- Last gear and output shaft of a servo, turning 95° each way. Datum: underside, on the axis; heights upward, mm.
- Driven by a pinion: 14 teeth, module 0.4, 20°, shift +0.5, 10.8 away toward +x, teeth from 0.2 to 3.8. Case wall at radius 8.4.
- Another wheel, on the pinion's axis, passes above 3.8, reaching within 3.45 of the axis.
- Bearings: 5 x 9 x 2.5 from 0 to 2.5, its outer ring turning; 6 x 10 x 2.5 from 6.1 to 8.6, its inner ring turning.
- Horn: 25-tooth spline, 5.9 across, 9.5 to 13.2; M3 screw.
- Sensor blade: 1.6 x 2.5, sprung, from 2.5 to 4.3.
- Stop pin: 1.5 across, at radius 5.9 toward -x, standing 2 above the gear.
- Load: 0.78 N m stalled, 0.26 sustained; 39 N sideways at 13.2.
- 20,000 a year.

At stall the teeth carry 0.78 N m / 8 mm = 98 N, so the gear is 42CrMo4, quenched and tempered. Teeth, fine spline and sensor slot would take several cutting set-ups; metal injection moulding forms them together. The M3 thread is tapped, and both bearing seats are ground true to the teeth.

The centres allow 40 teeth. Shifted in by 0.5, they end at radius 8.2 and clear the wall. The rim is 3.5 mm thick, which puts about 210 MPa at the tooth roots.

The lower bearing sits inside the gear, in a 9.01 mm recess whose floor clears the standing inner ring. Above the rim the shaft narrows to 6.6 mm to pass the neighbouring wheel, then to a 5.99 mm journal that slips into the upper bearing.

The slot is 1.5 mm wide, so the blade is squeezed and has no play. The stop pin's hole lies midway between recess and tooth roots, with about 0.65 mm of metal each side.

The model, in build123d:

```python
"""Output gear."""

import math
from collections import namedtuple
from build123d import *

DRAFT = 0.6
LEAD_IN = 0.3
FIT = 0.05  # a side, by which the relief above the lower bearing's inner ring narrows
Gear = namedtuple("Gear", "module teeth shift backlash")  # backlash comes off each tooth
PRESSURE_ANGLE = 20
WHEEL_LASH = 0.035
PLATING = 0.005
OUTPUT_WHEEL = Gear(0.4, 40, -0.5, WHEEL_LASH + 2 * PLATING)
PRESS = 0.02
SLIP = 0.01  # clearance on diameter, at each of the gear's bearings
GAP = 0.2  # between parts that pass each other


def pitch_r(gear):
    return gear.module * gear.teeth / 2


def tip_r(gear):
    return pitch_r(gear) + gear.module * (1 + gear.shift)


def root_r(gear):
    return tip_r(gear) - 2.25 * gear.module


THRUST_Z, END_FLOAT = 22.7, 0.2  # heights named _Z are from the servo's base, 16.6 below the gear's underside; the gear may rise by END_FLOAT, to the upper bearing
STACK_TOP = THRUST_Z - END_FLOAT
OUTPUT_WHEEL_Z = (16.6, 20.1)
GEAR_EDGE = 0.1
STOP_R = 5.9
STOP_PIN_D = 1.5
STOP_PIN_DEPTH = 2
UPPER_BEARING = (6, 10, 2.5)
LOWER_BEARING = (5, 9, 2.5)
RING_T = 0.7
SHOULDER_D = 6.6
SPLINE_TEETH, SPLINE_D, SPLINE_ROOT_D, SPLINE_LAND = 25, 5.9, 5.3, 0.12  # 25T servo horn spline
SPLINE_Z, SPLINE_TOP_Z, SPLINE_CHAMFER = 26.1, 29.8, 0.4
HORN_THREAD_D, HORN_THREAD_L, HORN_DRILL_D, HORN_DRILL_L, HORN_SINK_D = 3, 5, 2.5, 6.2, 3.5  # M3 horn screw
SLOT_L, SLOT_W, SLOT_DEPTH = 4.2, 1.5, 1.8  # drives the potentiometer


def levels(origin_z):
    """Sketch planes by height above the servo's base, for a piece whose origin lies at origin_z."""
    return lambda z: Plane.XY.offset(z - origin_z)


def lean(height):
    """How far a drafted wall moves in over a height."""
    return height * math.tan(math.radians(DRAFT))


def polar(radius, angle):
    return radius * math.cos(angle), radius * math.sin(angle)


def tooth_outline(gear, tip=None, thinner=0):
    """Involute teeth, the first on +X; tip, if given, is the radius at which they end."""
    pressure, root, tip = math.radians(PRESSURE_ANGLE), root_r(gear), tip or tip_r(gear)
    base = pitch_r(gear) * math.cos(pressure)
    thickness = gear.module * (math.pi / 2 + 2 * gear.shift * math.tan(pressure)) - gear.backlash - thinner
    involute = lambda a: math.tan(a) - a
    half = lambda r: thickness / (2 * pitch_r(gear)) + involute(pressure) - involute(math.acos(min(base / r, 1)))
    radii, step = (root, (root + tip) / 2, tip), 2 * math.pi / gear.teeth
    with BuildSketch() as outline:
        with BuildLine():
            for middle in (k * step for k in range(gear.teeth)):
                rising, falling = ([polar(r, middle + side * half(r)) for r in radii] for side in (-1, 1))
                ThreePointArc(*rising)
                ThreePointArc(rising[-1], polar(tip, middle), falling[-1])
                ThreePointArc(*falling)
                ThreePointArc(falling[0], polar(root, middle + step / 2), polar(root, middle + step - half(root)))
        make_face()
    return outline.sketch


def half_section(points):
    """(radius, height) corners as a face in the XZ plane, to be revolved."""
    with BuildSketch(Plane.XZ) as section:
        Polygon(*points, align=None)
    return section.sketch


def tooth_gaps(gear):
    with BuildSketch() as gaps:
        Circle(tip_r(gear) + GAP)
        add(tooth_outline(gear, tip_r(gear) + 0.01), mode=Mode.SUBTRACT)
    return gaps.sketch


def span(heights):
    return heights[1] - heights[0]


def output_outside(stock):
    """(radius, height) corners of the outside, from the wheel's rim to the foot of the spline; stock lies on the journal."""
    wheel, seat, spline = (z - OUTPUT_WHEEL_Z[0] for z in (OUTPUT_WHEEL_Z[1], STACK_TOP, SPLINE_Z))
    rim, seat_r, e = tip_r(OUTPUT_WHEEL), (UPPER_BEARING[0] - SLIP) / 2 + stock, GEAR_EDGE
    return [(rim - e, 0), (rim, e), (rim, wheel - e), (rim - e, wheel), (SHOULDER_D / 2 + lean(seat - wheel), wheel), (SHOULDER_D / 2, seat), (seat_r, seat),
            (seat_r, spline - LEAD_IN), (SPLINE_D / 2 + PRESS, spline)]


def output_recess(stock):
    """(radius, height) corners of the seat that slips over the lower bearing; its floor clears the inner ring."""
    seat_r, depth = (LOWER_BEARING[1] + SLIP) / 2, LOWER_BEARING[2]
    return [(seat_r + GAP, 0), (seat_r - stock, LEAD_IN), (seat_r - stock, depth), (seat_r - RING_T, depth), (seat_r - RING_T - FIT, depth + GAP)]


def horn_spline():
    """Parallel, straight-flanked serrations with a land at tip and root, chamfered at the end."""
    foot, top = SPLINE_Z - OUTPUT_WHEEL_Z[0], SPLINE_TOP_Z - OUTPUT_WHEEL_Z[0]
    step, half, tip, root = 2 * math.pi / SPLINE_TEETH, SPLINE_LAND / SPLINE_D, SPLINE_D / 2, SPLINE_ROOT_D / 2
    tooth = ((root, half - step / 2), (tip, -half), (tip, half), (root, step / 2 - half))
    with BuildPart() as spline:
        with BuildSketch(Plane.XY.offset(foot)):
            Polygon(*[polar(r, k * step + a) for k in range(SPLINE_TEETH) for r, a in tooth], align=None)
        extrude(amount=top - foot)
        revolve(half_section([(tip - SPLINE_CHAMFER, top), (tip, top - SPLINE_CHAMFER), (tip, top)]), Axis.Z, mode=Mode.SUBTRACT)
    return spline.part


def output_moulding(stock=0):
    """The output gear without its thread; stock lies on both bearing seats."""
    at, outside, recess, spline = levels(OUTPUT_WHEEL_Z[0]), output_outside(stock), output_recess(stock), horn_spline()
    floor = recess[-1][1]
    with BuildPart() as gear:
        revolve(half_section([(0, floor), *recess[::-1], *outside, (0, outside[-1][1])]), Axis.Z)
        extrude(tooth_gaps(OUTPUT_WHEEL), span(OUTPUT_WHEEL_Z), mode=Mode.SUBTRACT)
        add(spline)
        # Slot for the blade of the potentiometer's shaft, with its lead-in
        with BuildSketch(Plane.XY.offset(floor)):
            SlotOverall(SLOT_L, SLOT_W)
        extrude(amount=SLOT_DEPTH, mode=Mode.SUBTRACT)
        with BuildSketch(Plane.XY.offset(floor)):
            SlotOverall(SLOT_L + 2 * LEAD_IN, SLOT_W + 2 * LEAD_IN)
        extrude(amount=LEAD_IN, taper=45, mode=Mode.SUBTRACT)
        # Hole for the stop pin
        with Locations(at(OUTPUT_WHEEL_Z[1]) * Pos(-STOP_R, 0)):
            CounterSinkHole(STOP_PIN_D / 2, STOP_PIN_D / 2 + GAP, STOP_PIN_DEPTH, 60)
    return gear.part


moulding = output_moulding()
with BuildPart() as gear:
    add(moulding)
    # Thread for the horn screw
    with Locations((0, 0, SPLINE_TOP_Z - OUTPUT_WHEEL_Z[0])):
        CounterSinkHole(HORN_THREAD_D / 2, HORN_SINK_D / 2, HORN_THREAD_L, 90)
        Hole(HORN_DRILL_D / 2, HORN_DRILL_L)

result = gear.part
```
